This part fixes a ball launcher to the end of a table 12 to 25 mm thick, with 50 mm of free underside. Coordinates start at the table's upper edge, on the centre plane. On the table stands a column, whose back at y = 0 takes two M4 bolts at z = 18 and 38. Behind the edge hangs a base with its underside at z = 0, which weighs 17 N with its balls, acting at y = 114; its screws are at x = ±40, y = 22 and 54, and its front has a recess 44.6 mm wide and 47.5 mm high. An M6 clamp screw, with a foot 30 mm across and 8 mm high and a clinch nut that stands 4 mm above its seat, presses up at y = -23 with 430 N. That force must not pass through the plastic base. Indoor use, scratched by handling; 20,000 a year.

The force runs from the screw, round the table's edge, to the column's bolts. One piece of sheet closes that path without a joint: a jaw below, an upright in the middle and two wings for the base.

I use 4 mm S235, blanked, bent and powder coated. The upright is 44 mm wide to fit the recess. At the lower bolt hole 39.5 mm remain, and 430 × 25 / (39.5 × 4² / 6) gives 102 MPa in bending, about 105 with the tension, under half the yield.

The wings are bent back on both sides of the upright. Slots 4 mm wide with round ends part them from it, so that it stays straight. The jaw's top is at z = -47; less nut and foot, that leaves 35 mm for the table. It ends at y = -41, inside the free strip. Its hole for the clinch nut is 8.75 mm wide, +0.08: the nut's shank measures up to 8.72 mm and must enter freely before it is pressed home, and a hole of 8.65 mm would be 0.07 mm too small for it. Powder would close the gap, so a plug keeps the hole and the nut's seat bare during coating. Outer corners are rounded by 10 mm for the user's hands.

CAD program (CadQuery, mm):

```python
"""Table bracket. One piece of sheet steel that closes the clamp: a jaw under the table, an upright for the column, and two wings on which the base stands."""

import cadquery as cq

TONGUE_HALF, TONGUE_TOP, COLUMN_BOLT_Z = 22, 47, (18, 38)  # the table bracket's upright, to which the column is bolted
GUSSET_X = (-40, 40)
BRACKET_W, BRACKET_T, BRACKET_BEND_R, BRACKET_BACK, JAW_Z, JAW_FRONT = 108, 4, 4, 66, -47, -41
BRACKET_CORNER_R, BRACKET_HOLE, BOLT_HOLE, BRACKET_SLOT, SLOT_Z = 10, 5, 4.5, 4, -12
BRACKET_SCREWS = [(x, y) for y in (22, 54) for x in GUSSET_X]
CLAMP_Y = -23
CLAMP_HOLE = 8.75  # +0.08 and free of powder, for the clinch nut's shank of up to 8.72

t, r, wing = BRACKET_T, BRACKET_BEND_R, TONGUE_HALF + BRACKET_SLOT
slot_end = SLOT_Z + BRACKET_SLOT / 2

bracket = (
    cq.Workplane("YZ")
    .polyline([(BRACKET_BACK, 0), (0, 0), (0, JAW_Z), (JAW_FRONT, JAW_Z), (JAW_FRONT, JAW_Z - t), (t, JAW_Z - t), (t, -t), (BRACKET_BACK, -t)])
    .close()
    .extrude(BRACKET_W / 2, both=True)
)
for (y, z), radius in (((0, 0), r + t), ((t, -t), r), ((0, JAW_Z), r), ((t, JAW_Z - t), r + t)):
    bracket = bracket.edges(cq.selectors.NearestToPointSelector((0, y, z))).fillet(radius)

gap = (
    cq.Workplane("XY", origin=(0, 0, slot_end))
    .box(2 * wing, BRACKET_BACK, -slot_end, centered=(True, False, False))
)
bracket = bracket.cut(gap).edges("|Z").edges("<Y or >Y").fillet(BRACKET_CORNER_R)

upright = (
    cq.Workplane("XZ")
    .center(0, (SLOT_Z + TONGUE_TOP) / 2)
    .rect(2 * TONGUE_HALF, TONGUE_TOP - SLOT_Z)
    .extrude(-t)
    .edges("|Y and >Z")
    .fillet(t)
)
slots = (
    cq.Workplane("XZ")
    .pushPoints([(x, slot_end) for x in (BRACKET_SLOT / 2 - wing, wing - BRACKET_SLOT / 2)])
    .circle(BRACKET_SLOT / 2)
    .extrude(-t)
)
column_bolts = cq.Workplane("XZ").pushPoints([(0, z) for z in COLUMN_BOLT_Z]).circle(BOLT_HOLE / 2).extrude(-t)
screws = cq.Workplane("XY").pushPoints(BRACKET_SCREWS).circle(BRACKET_HOLE / 2).extrude(-t)
clamp = cq.Workplane("XY", origin=(0, CLAMP_Y, JAW_Z)).circle(CLAMP_HOLE / 2).extrude(-t)

result = bracket.union(upright).cut(slots).cut(column_bolts).cut(screws).cut(clamp)
```
